The right aileron of a small aircraft hangs by tape along its top front edge and must swing 20° up and down. Measured from the hinge line at the control horn's station, its bay in the wing runs from 121.5 mm inboard to 331.5 mm outboard; the wing is 13 mm thick at the hinge and 3 mm at the trailing edge, 49 mm behind, and a second tape, folded double, fills the 0.4 mm gap. Below the hinge, the wing's face in front of the aileron leans 2° toward it. The horn sits 19 mm behind the hinge on the flat underside, clamped to a 10×17 mm plate on top by two 4.4 mm bosses, 10.4 mm apart and 6 mm long, and the air takes 0.12 N m while a stalled servo can give 0.59.

The surface continues the wing's section, so its shape is a plain wedge, 13 mm thick falling to 3 mm. It is 450 mm long, which leaves 1.5 mm free at each end of the bay. Solid moulded foam is light enough at this size and needs no spar.

For the downward swing, the nose is cut back below the hinge at 26°. The throw takes 20° of that and the lean of the wing's face 2°, so 4° are left. The flat land at the top ends only 0.1 mm below the hinge line. A land of 0.5 mm would make a stouter edge, but at 20° down its lower edge would come within 0.2 mm of the wing's face, where the folded tape needs 0.4 mm. The small land leaves 0.35 mm, a squeeze that tape and foam can take, and the edge is still a 52° wedge with tape on both faces, not a feather that tears.

The horn's load must not pull through the foam, so a seat in the top takes the backing plate and two holes take its bosses. The foam under the seat is moulded 6.5 mm thick for bosses of 6 mm. Tightening squeezes it by half a millimetre, and the horn can't work loose.

The model, in build123d:

```python
"""Aileron right."""

import math
from build123d import *

SIDES = (1, -1)  # left, right
DRAFT = 2  # foam mouldings
GLUE = 0.1  # bond line
EDGE_T = 3  # trailing edges
SURFACE_CHORD = 49
HINGE_T, HINGE_GAP = 13, 0.4  # the gap is filled by the second tape's fold, so a pull on the horn can't shift the surface
NOSE_LAND = 0.1  # from the hinge line down; a deeper one would pinch the folded tape at full throw
BEVEL = 26
WEDGE = (HINGE_T - EDGE_T) / SURFACE_CHORD
AILERON_IN, AILERON_OUT = 120, 330  # the reach inboard and outboard of the horn's station
HORN_X, HORN_SCREW_Y = -19, 5.2
HORN_PLATE, HORN_BOSS = (10, 17), 4.4
HORN_GRIP, HORN_SQUEEZE = 6, 0.5  # the plate's bosses, and how much thicker the foam is moulded


def station(y):
    """A plane square to the hinge line: its x points ahead, its y up, and it faces right."""
    return Plane.XZ.offset(-y)


def hinge_bevel(z):
    """A point on the surface's bevelled nose."""
    return Vector(-HINGE_GAP / 2 + (z + NOSE_LAND) * math.tan(math.radians(BEVEL)), z)


def control_surface(outline):
    with BuildPart() as surface:
        with BuildSketch(station(0)):
            Polygon((-HINGE_GAP / 2, -HINGE_GAP / 2 * WEDGE), (-SURFACE_CHORD, EDGE_T - HINGE_T), (-SURFACE_CHORD, -HINGE_T),
                    hinge_bevel(-HINGE_T), hinge_bevel(-NOSE_LAND), align=None)
        extrude(amount=AILERON_OUT + 10, both=True)
        with BuildSketch():
            Polygon(*outline, align=None)
        extrude(amount=2 * HINGE_T, both=True, mode=Mode.INTERSECT)
        with BuildSketch(Plane.XY.offset(HORN_GRIP + HORN_SQUEEZE - HINGE_T)):  # seat of the horn's plate
            with Locations((HORN_X, 0)):
                RectangleRounded(HORN_PLATE[0] + 1, HORN_PLATE[1] + 1, 3)
        extrude(amount=HINGE_T, taper=-DRAFT, mode=Mode.SUBTRACT)
        with Locations(*[(HORN_X, side * HORN_SCREW_Y) for side in SIDES]):
            Cylinder(HORN_BOSS / 2 + GLUE, 3 * HINGE_T, mode=Mode.SUBTRACT)
    return surface.part


def make_aileron_left():
    return control_surface([(1, -AILERON_IN), (1, AILERON_OUT), (-SURFACE_CHORD - 1, AILERON_OUT), (-SURFACE_CHORD - 1, -AILERON_IN)])


result = mirror(make_aileron_left(), Plane.XZ)
```
